Two of these housings a year, alike for left and right, join a rover's rear steering drives to their suspension arms. Measured from foot and steering axis, a 57 mm bearing carrier rises inside to 43 mm and a 56 mm motor to 157, six M3 screws on a 65.5 mm circle hold the carrier, two of them square to the arm, and a cover 71 mm deep sits on a 60 mm lip with four M3 screws on a 66.5 mm circle, one over the arm; forward, a 68 x 46 mm beam begins at 144 mm, and its 31.75 mm tube, 50 mm up and tapped M5 from below at 84 mm, reaches in to 52.5, with two 5 mm dowels 28 mm either side and 13 above; opposite, an M12 switch 66 mm long stands at 49 mm, its face 6 mm below the foot. Loads: 12 N m steering torque, 450 N upward, dry sand.

Barrel, switch holder and arm make one awkward shape, needed twice, so I print it in PETG, upright on its foot. The wheel's upward load bends the arm along the layers, not across them.

The barrel is 74 mm outside and 57.3 mm inside. Its 8 mm wall has room for brass inserts at both ends. It is 87 mm high, which with the cover's 71 mm just encloses the motor.

The arm continues the 68 x 46 mm beam. At the seam the load makes 450 N x 0.144 m = 65 N m, and the metal tube carries that. Its 31.9 mm socket is 92 mm long, slit level, and clamped by four pairs of M4 bolts with their nuts sunk in the underside. An M5 screw from below enters the tube, in case the clamp relaxes. About 23 mm of plastic stays between socket and motor bore.

The switch stands in a 29 mm high pod with a plain 12.3 mm hole, so two nuts set its height.

The model, in FreeCAD:

```python
"""Rear housing."""

import math
import FreeCAD as App
import Part
from FreeCAD import Vector

AXLE_Z = 100
BOGIE_Z = 313
PRINT_PLAY = 0.3  # by which printed holes are oversize
WASHERS = {4: (9, 4.3, 0.8), 5: (10, 5.3, 1), 6: (12, 6.4, 1.6)}  # ISO 7089: outside, bore, thickness
CLEAR = {3: 3.4, 4: 4.5, 5: 5.5, 6: 6.6}  # clearance holes
INSERT_D, INSERT_L = 4, 6
CARRIER_L = 46
SPINDLE_FLANGE = (CARRIER_L + 1, CARRIER_L + 8)
CARRIER_FLANGE = 3
CARRIER_PCD = 65.5
CARRIER_SCREWS = 6
FORK_TOP = 152
STEER_FACE = AXLE_Z + FORK_TOP + SPINDLE_FLANGE[1]
FOOT_Z = STEER_FACE - CARRIER_L + CARRIER_FLANGE
HOUSING_D = 74
HOUSING_BORE = 57.3
HOUSING_H = 87
COVER_PCD = 66.5
COVER_LIP_D, COVER_LIP_H = 60, 2
POD_R, POD_D, POD_FROM, POD_TO = 49, 22, 20, 49
SENSOR_D = 12
TUBE_BORE = 31.9
BEAM_W, BEAM_T, BEAM_EDGE, SLIT = 68, 46, 3, 1.5
BOLT_ROW, NUT_SINK_D, NUT_SINK = 21.5, 12.5, 8.5
ARM_BOLTS = [74 + 20 * k for k in range(7)]  # from the steering axis
ARM_SEAM, ARM_CORE = 144, (52, 224)
DOWEL_D, DOWEL_L, DOWELS = 5, 24, [(-28, 13), (28, 13)]  # across each seam of the bogie
ARM_SCREWS = (84, 184)
CORE_SCREW_L = 45


def polar(r, angle):
    return r * math.cos(math.radians(angle)), r * math.sin(math.radians(angle))


def circle_of(pcd, count, start=0):
    return [polar(pcd / 2, start + 360 * k / count) for k in range(count)]


def half_section(outside, inside):
    """The section of a turned piece; both contours are (diameter, z) and run toward +z."""
    points = [Vector(d / 2, 0, z) for d, z in [*outside, *inside[::-1]]]
    return Part.Face(Part.makePolygon(points + points[:1]))


def slit_clamp(floor, mouth, bolts, width, cross_screw=None):
    """What a printed socket loses to clamp a tube along +x: bore, slit in z = 0, bolt holes, and from the -z face the nuts' counterbores and a cross screw's blind hole."""
    rows = [(x, y) for x in bolts for y in (-BOLT_ROW, BOLT_ROW)]
    bore = Part.makeCylinder(TUBE_BORE / 2, mouth - floor, Vector(floor, 0, 0), Vector(1, 0, 0))
    cuts = [Part.makeBox(mouth - floor, width, SLIT, Vector(floor, -width / 2, -SLIT / 2))]
    for x, y in rows:
        cuts.append(Part.makeCylinder(CLEAR[4] / 2, BEAM_T + 2, Vector(x, y, -BEAM_T / 2 - 1)))
        cuts.append(Part.makeCylinder(NUT_SINK_D / 2, BEAM_T, Vector(x, y, NUT_SINK - BEAM_T / 2 - BEAM_T)))
    if cross_screw:
        cuts.append(Part.makeCylinder((5 + PRINT_PLAY) / 2, CORE_SCREW_L + 0.6,
                                      Vector(cross_screw, 0, -BEAM_T / 2 - WASHERS[5][2])))
    return bore.multiFuse(cuts)


def dowel_holes(seam):
    """For the two dowels that clock a seam across x."""
    reach = DOWEL_L / 2 + PRINT_PLAY
    return Part.makeCompound([
        Part.makeCylinder((DOWEL_D + PRINT_PLAY) / 2, 2 * reach, Vector(seam - reach, y, z), Vector(1, 0, 0))
        for y, z in DOWELS
    ])


def steering_barrel():
    """The upright housing, with the pod for its home switch toward -y."""
    barrel = Part.makeCylinder(HOUSING_D / 2, HOUSING_H)
    lip = Part.makeCylinder(COVER_LIP_D / 2, HOUSING_H + COVER_LIP_H)
    r, near, far = POD_D / 2, 20 - POD_R, -POD_R
    a, b = Vector(r, far, POD_FROM), Vector(r, near, POD_FROM)
    c, d = Vector(-r, near, POD_FROM), Vector(-r, far, POD_FROM)
    slot = Part.Wire([
        Part.LineSegment(a, b).toShape(),
        Part.Arc(b, Vector(0, near + r, POD_FROM), c).toShape(),
        Part.LineSegment(c, d).toShape(),
        Part.Arc(d, Vector(0, far - r, POD_FROM), a).toShape(),
    ])
    pod = Part.Face(slot).extrude(Vector(0, 0, POD_TO - POD_FROM))
    return barrel.fuse(lip).fuse(pod).removeSplitter()


def steering_room():
    section = half_section([(HOUSING_BORE + 1.6, 0), (HOUSING_BORE, 0.8), (HOUSING_BORE, 2 * HOUSING_H)], [(0, 0), (0, 2 * HOUSING_H)])
    room = section.revolve(Vector(0, 0, 0), Vector(0, 0, 1), 360)
    holes = [Part.makeCylinder(INSERT_D / 2, INSERT_L + 3, Vector(x, y, 0))
             for x, y in circle_of(CARRIER_PCD, CARRIER_SCREWS)]
    holes += [Part.makeCylinder(INSERT_D / 2, INSERT_L + 2, Vector(x, y, HOUSING_H - INSERT_L - 2))
              for x, y in circle_of(COVER_PCD, 4)]
    holes.append(Part.makeCylinder((SENSOR_D + PRINT_PLAY) / 2, POD_TO - POD_FROM, Vector(0, -POD_R, POD_FROM)))
    return room.multiFuse(holes)


ARM_PLACE = App.Placement(Vector(0, 0, BOGIE_Z - FOOT_Z), App.Rotation(Vector(0, 0, 1), 90))  # in the rear housing: +x runs along the arm

arm = Part.makeBox(ARM_SEAM, BEAM_W, BEAM_T, Vector(0, -BEAM_W / 2, -BEAM_T / 2))
arm = arm.makeFillet(BEAM_EDGE, [e for e in arm.Edges if e.BoundBox.XLength > ARM_SEAM / 2])

housing = steering_barrel()
housing = housing.fuse(arm.transformed(ARM_PLACE.toMatrix())).removeSplitter()
clamp = slit_clamp(ARM_CORE[0], ARM_SEAM, ARM_BOLTS[:4], 2 * BEAM_W, ARM_SCREWS[0])
housing = housing.cut(clamp.transformed(ARM_PLACE.toMatrix()))
housing = housing.cut(dowel_holes(ARM_SEAM).transformed(ARM_PLACE.toMatrix()))
housing = housing.cut(steering_room())

result = housing.removeSplitter()
Part.show(result)
```
